Two buoyancy pieces a year, one for each side of a flooded hull. Each must lift at least 4 kg in sea water at 30 m depth, and fill space that is otherwise only water.

Positions are from the nose tip and the hull's axis. The hull's inner face has a radius of 158.7 mm. A dry module of 250 mm diameter slides through the middle. Rings close the space at x 410 and x 1,230. A flooding slot in the hull's side ends at x 437 and must stay open. Along the top seam lies a strap reaching 18 mm to each side. Low on each side runs a pipe of 32 mm outside diameter, its centre on a radius of 142.6 mm, 62° up from the keel. The hull is smooth between these. The piece is never removed.

The free space is a curved band between hull and module. I fill it with closed-cell PET foam of 150 kg/m³, cut flat by laser and bent hot to the hull's radius. The curve is in one direction only, so a flat sheet takes it. Cut edges are sealed with epoxy.

The shell is 25 mm thick with an outside radius of 158.6 mm, which leaves 0.1 mm for adhesive. Its inner radius of 133.6 mm clears the module by 8.6 mm.

It covers 102° of arc, from 8° beside the top to 110°. The upper edge clears the strap by about 4 mm and the lower edge clears the pipe by nearly as much. At 785 mm long it runs from x 440, just behind the flooding slot, to x 1,225.

That makes 5.1 litres. Lift is 5.1 × (1.025 − 0.15) = 4.5 kg.

The model, in build123d:

```python
"""Foam shell. X runs aft along the hull's axis from the shell's front end, which lies at x 440 in the hull.

It is drawn from the very top over 102° to port. In place it is turned 8° further to port, or 110° back for the starboard side.
"""

from build123d import *

BOND = 0.1  # glue line
HULL_R = 163
SKIN = 4.3
FOAM_L = 785
FOAM_T = 25
FOAM_ARC = 102
SADDLE_R = HULL_R - SKIN - BOND
length = FOAM_L
thickness = FOAM_T
start = 0
arc = FOAM_ARC

with BuildPart() as sheet:
    with BuildSketch(Plane.XZ.rotated((start, 0, 0))):
        with Locations((0, SADDLE_R)):
            Rectangle(length, thickness, align=(Align.MIN, Align.MAX))
    revolve(axis=Axis.X, revolution_arc=arc)

result = sheet.part
```
